- The pin joins the two leaves of an upright door hinge on a sandblast cabinet. The buyer hangs the door last and must be able to fit the pin by hand, from above.
- Leaves: nine curled knuckles in line, 468 mm long in all, with a bore of 4.6 mm. The top and bottom knuckles belong to the fixed leaf.
- Cabinet wall: its rounded edge runs past the top knuckle, 5.2 mm from the pin's axis.
- Above the hinge the space is free.
- Load: 220 N across the hinge from the door's seal, shared by eight joints between knuckles.
- Motion: the door turns up to 180 degrees, by hand.
- Dry workshop, sharp dust. 3,000 a year.

A pin that drops in from above needs only a head to stay put, because its own weight holds it down. The buyer then needs no tool, and can lift the door off again.

I use 4 mm wire of cold-heading steel, straightened and cut, with the head upset from the wire itself, then zinc plated. Turning so long and thin a rod would waste time and metal.

Strength does not set the diameter: 220 N over eight joints is 27.5 N each, and 27.5 / 12.6 mm² = 2.2 MPa. What counts is the fit. In the 4.6 mm bore the pin has 0.6 mm of play, which lets it pass nine knuckles that are never quite in line. A 0.3 mm chamfer leads the tip from one to the next.

The head is 7 mm across and 1.5 mm high. It overlaps the bore by 1.2 mm and clears the wall by 1.7 mm. The shank is 468 mm long, so it ends level with the lowest knuckle.

The model, in FreeCAD:

```python
"""Hinge pin."""

import FreeCAD as App
import Part
from FreeCAD import Vector

HINGE_L = 468
HINGE_PIN = 4
PIN_HEAD = (7, 1.5)
PIN_LEAD = 0.3

lead = Part.makeCone(HINGE_PIN / 2 - PIN_LEAD, HINGE_PIN / 2, PIN_LEAD)
shank = Part.makeCylinder(HINGE_PIN / 2, HINGE_L - PIN_LEAD, Vector(0, 0, PIN_LEAD))
head = Part.makeCylinder(PIN_HEAD[0] / 2, PIN_HEAD[1], Vector(0, 0, HINGE_L))
pin = lead.multiFuse([shank, head]).removeSplitter()

result = pin
Part.show(result)
```
